A zirconia ferrule, 1.249 mm in diameter and 6.4 long, needs a carrier that slides in an optical plug. Taking the plug's nose face as zero, the ferrule's tip stands 1.8 in front and 4.95 of it must be exposed. The housing offers a conical seat at 30° to the axis, 2.4 mm across at 3.58, then a hexagon of 3.05 across flats up to 6.8. A spring, 2.5 outside and 1.8 inside, pushes forward at 5.1 with 5 to 7 N. The carrier must not spin, moves back 2.0 mm, and then stops on a ring of 2.7 mm bore at 7.1. A guide tube of 1.3 mm bore fits on its tail, and a fixed post starts at 13.7. Fibre with a 0.9 mm buffer is fed in from the rear with epoxy. Yearly need: 1,000,000.

Hexagon bar already has the shape that stops rotation, so I turn the barrel from 2.8 mm stock in free-machining 303 stainless. In the 3.05 seat it floats a little over 0.1 mm each way once it leaves the cone.

The cone starts at 1.9 diameter and matches the seat's 30°. Behind the flange, a 1.7 pilot centres the spring, and a 1.4 stem stretches the guide tube, with a chamfer down to 1.3 to start it. The stem ends at 9.8, so even pushed back 2.0 it stays clear of the post.

The ferrule is pressed 1.45 deep into a 1.225 H7 seat, an interference of 0.014 to 0.024 at the ferrule's nominal size. A relief of 1.15 behind it takes the reamer's chips. From there a 1.0 bore passes the buffer, leaving a stem wall of 0.2, and a 1.2 funnel at the end catches the fibre.

CAD program (CadQuery, mm):

```python
"""Barrel."""

from math import cos, radians, tan
import cadquery as cq

catch_x = 8.6
ferrule_l = 6.4
ferrule_out = 4.95
tip_x = catch_x - 10.4
ferrule_end = tip_x + ferrule_l
seat_corners = 3.45
barrel_x, barrel_nose_d, cone_angle = tip_x + ferrule_out, 1.9, 30
flange_af, flange_end, pilot_d, pilot_end = 2.8, 5.1, 1.7, 7.3
stem_d, barrel_end, barrel_bore, funnel_d, lead_in = 1.4, 9.8, 1.0, 1.2, 0.1
seat_d, relief_d, relief_l = 1.225, 1.15, 0.6  # the ferrule is pressed in to a gauge; the relief takes the reamer's chips
guide_bore = 1.3


def slope(degrees):
    return tan(radians(degrees))


def across(x):
    return cq.Workplane("YZ", origin=(x, 0, 0))


def turned(*points):
    """A solid of revolution about x, from (x, diameter) round its section."""
    return (
        cq.Workplane("XY")
        .polyline([(x, d / 2) for x, d in points])
        .close()
        .revolve(360, (0, 0, 0), (1, 0, 0))
    )


def cone_x(d):
    """Where the barrel's cone, and so its seat, has this diameter."""
    return barrel_x + (d - barrel_nose_d) / 2 / slope(cone_angle)


def coned_hexagon(af, nose, end):
    """The barrel's flange: a hexagon with a coned front."""
    cone = turned((cone_x(nose), 0), (cone_x(nose), nose), (cone_x(seat_corners), seat_corners), (end, seat_corners), (end, 0))
    return (
        across(cone_x(nose))
        .polygon(6, af / cos(radians(30)))
        .extrude(end - cone_x(nose))
        .intersect(cone)
    )


barrel = coned_hexagon(flange_af, barrel_nose_d, flange_end).union(
    turned((flange_end, 0), (flange_end, pilot_d), (pilot_end, pilot_d), (pilot_end, stem_d),
           (barrel_end - 3 * lead_in, stem_d), (barrel_end, guide_bore), (barrel_end, 0))
)

# Seat, relief, bore for the buffer, and the funnel that leads the fibre in
relief_end, funnel_x = ferrule_end + relief_l, barrel_end - (funnel_d - barrel_bore) / 2 / slope(cone_angle)
barrel = barrel.cut(
    turned((barrel_x, 0), (barrel_x, seat_d), (ferrule_end, seat_d), (ferrule_end, relief_d), (relief_end, relief_d), (relief_end, barrel_bore),
           (funnel_x, barrel_bore), (barrel_end, funnel_d), (barrel_end, 0))
)

result = barrel
```
